On a pool cleaner's back a float swings fore and aft and helps to turn the machine upright. Design its arm, together with the float's lower half.

Datum is the pivot: a crosswise steel pin, 3 mm in diameter and 16 long, fixed at its middle in a boss 7.8 mm wide. The boss sits in a fin 7.6 mm thick whose crest stands 8 mm above the pin. The fin ends the swing, so the arm must straddle it. The float's upper half is a PP shell 50 mm wide and 87 long, lying crosswise, with a step inside its rim, moulded 2.6 mm deep for an ultrasonic shear weld: 48.1 × 85.1 mm over the first 0.5 mm, then narrowing within 0.3 mm to 47.4 × 84.4 mm. The joint must stay watertight at 1.5 m. The closed float lifts about 1.1 N and should give at least 0.09 N m at the pivot. Sun, chlorine, knocks; 30,000 a year.

The upper shell is PP and the joint must never leak, so this is PP too and gets welded. PP is also lighter than water. Plain PP turns brittle in the sun, so it must be a UV-stabilised grade. Moulding arm and bowl in one piece saves a joint.

The float's middle sits 96 mm from the pivot. With the arm level that gives 1.1 N × 96 mm = 0.106 N m; the moment fades as the arm comes upright. The bowl has 2 mm walls and a tongue 1 mm thick and 2 mm high that enters the shell's step. Outside, the tongue measures 48 × 85 mm, 0.3 mm a side more than the step past its lead-in. Ultrasonic welding melts that overlap all round, and the 0.6 mm left above the tongue takes the melt.

Two rails, 3.2 mm square, run down 9.5 mm either side of the middle, which leaves 15.8 mm for the fin to pass between. Near the pivot they draw in to two eyes, 8.2 mm apart, so the boss has 0.2 mm a side. The eyes are bored 3.3 mm to turn on the pin's ends. A thin rung and a 6.5 mm band tie the rails; the band is also what lands on the fin at one end of the swing.

The model, in FreeCAD:

```python
"""Float arm. The ladder and the lower half of the float, in one moulding; z = 0 is the pivot."""

import math

import FreeCAD as App
import Part
from FreeCAD import Vector

FLOAT_R, FLOAT_STRAIGHT, FLOAT_WALL, FLOAT_Z, FLOAT_STEP = 25, 37, 2, 96, 2
RAIL_Y, RAIL, RAIL_BLEND, EYE_R, EYE_Y, RUNG_Z, RUNG, BAND_Z, BAND = 9.5, 3.2, 5, 4, 5.7, 53, 2.4, 35.5, 6.5
FLOAT_PIN_D = 3
EYE_D = FLOAT_PIN_D + 0.3


def line(a, b):
    return Part.LineSegment(a, b).toShape()


def arc(a, b, c):
    return Part.Arc(a, b, c).toShape()


def cylinder_y(radius, length, y=0, z=0):
    """A cylinder along y, centred on (0, y, z)."""
    return Part.makeCylinder(radius, length, Vector(0, y - length / 2, z), Vector(0, 1, 0))


def float_half(side):
    """The upper (1) or lower (-1) half of the capsule."""
    end, k = FLOAT_STRAIGHT / 2, math.sqrt(0.5)
    halves = []
    for radius in (FLOAT_R, FLOAT_R - FLOAT_WALL):
        profile = Part.Wire([
            arc(Vector(radius, end, 0), Vector(radius * k, end + radius * k, 0), Vector(0, end + radius, 0)),
            line(Vector(0, end + radius, 0), Vector(0, -end - radius, 0)),
            arc(Vector(0, -end - radius, 0), Vector(radius * k, -end - radius * k, 0), Vector(radius, -end, 0)),
            line(Vector(radius, -end, 0), Vector(radius, end, 0)),
        ])
        halves.append(Part.Face(profile).revolve(Vector(0, 0, 0), Vector(0, -side, 0), 180))
    return halves[0].cut(halves[1]).removeSplitter()


def slot(radius, height):
    """A solid slot along y, standing on z = FLOAT_Z."""
    end, z = FLOAT_STRAIGHT / 2, FLOAT_Z
    profile = Part.Wire([
        arc(Vector(radius, end, z), Vector(0, end + radius, z), Vector(-radius, end, z)),
        line(Vector(-radius, end, z), Vector(-radius, -end, z)),
        arc(Vector(-radius, -end, z), Vector(0, -end - radius, z), Vector(radius, -end, z)),
        line(Vector(radius, -end, z), Vector(radius, end, z)),
    ])
    return Part.Face(profile).extrude(Vector(0, 0, height))


top, outer = FLOAT_Z - FLOAT_R, RAIL_Y + RAIL / 2


def point(y, z):
    """A point on the side of the rails."""
    return Vector(-RAIL / 2, y, z)


# The rails bend inwards from the band to the eyes, upright at the band
dy, dz = RAIL_Y - EYE_Y, BAND_Z - EYE_R
bend_r = (dy**2 + dz**2) / (2 * dy)
half_angle = math.asin(dz / bend_r) / 2


def bend(y):
    return arc(
        point(EYE_Y + y, EYE_R),
        point(RAIL_Y + y - bend_r * (1 - math.cos(half_angle)), BAND_Z - bend_r * math.sin(half_angle)),
        point(RAIL_Y + y, BAND_Z),
    )


# Each rail blends into the float
blend_y, blend_z = outer + RAIL_BLEND, top - RAIL_BLEND + 0.6
k = math.sqrt(0.5)
profile = Part.Wire([
    line(point(EYE_Y - RAIL / 2, 0), point(EYE_Y + RAIL / 2, 0)),
    line(point(EYE_Y + RAIL / 2, 0), point(EYE_Y + RAIL / 2, EYE_R)),
    bend(RAIL / 2),
    line(point(outer, BAND_Z), point(outer, blend_z)),
    arc(
        point(outer, blend_z),
        point(blend_y - RAIL_BLEND * k, blend_z + RAIL_BLEND * k),
        point(blend_y, top + 0.6),
    ),
    line(point(blend_y, top + 0.6), point(outer - RAIL, top + 0.6)),
    line(point(outer - RAIL, top + 0.6), point(outer - RAIL, BAND_Z)),
    bend(-RAIL / 2),
    line(point(EYE_Y - RAIL / 2, EYE_R), point(EYE_Y - RAIL / 2, 0)),
])
rail = Part.Face(profile).extrude(Vector(RAIL, 0, 0))
rails = [rail, rail.mirror(Vector(0, 0, 0), Vector(0, 1, 0))]

eyes = [cylinder_y(EYE_R, RAIL, y) for y in (EYE_Y, -EYE_Y)]
rung = cylinder_y(RUNG / 2, 2 * RAIL_Y, 0, RUNG_Z)

band_x, band_y = RAIL + 1, 2 * RAIL_Y + RAIL + 2
band = Part.makeBox(band_x, band_y, BAND, Vector(-band_x / 2, -band_y / 2, BAND_Z - BAND / 2))
band = band.makeFillet(1.5, [e for e in band.Edges if abs(e.CenterOfMass.x) < 1e-6])

part = rails[0].multiFuse([rails[1]] + eyes + [rung, band]).removeSplitter()
part = part.cut(cylinder_y(EYE_D / 2, 4 * EYE_Y))

# Half of the capsule, with the tongue for the weld
bowl = float_half(-1).translated(Vector(0, 0, FLOAT_Z))
tongue = slot(FLOAT_R - FLOAT_WALL / 2, FLOAT_STEP).cut(slot(FLOAT_R - FLOAT_WALL, FLOAT_STEP))
part = part.fuse(bowl).removeSplitter()
part = part.fuse(tongue).removeSplitter()

result = part
Part.show(result)
```
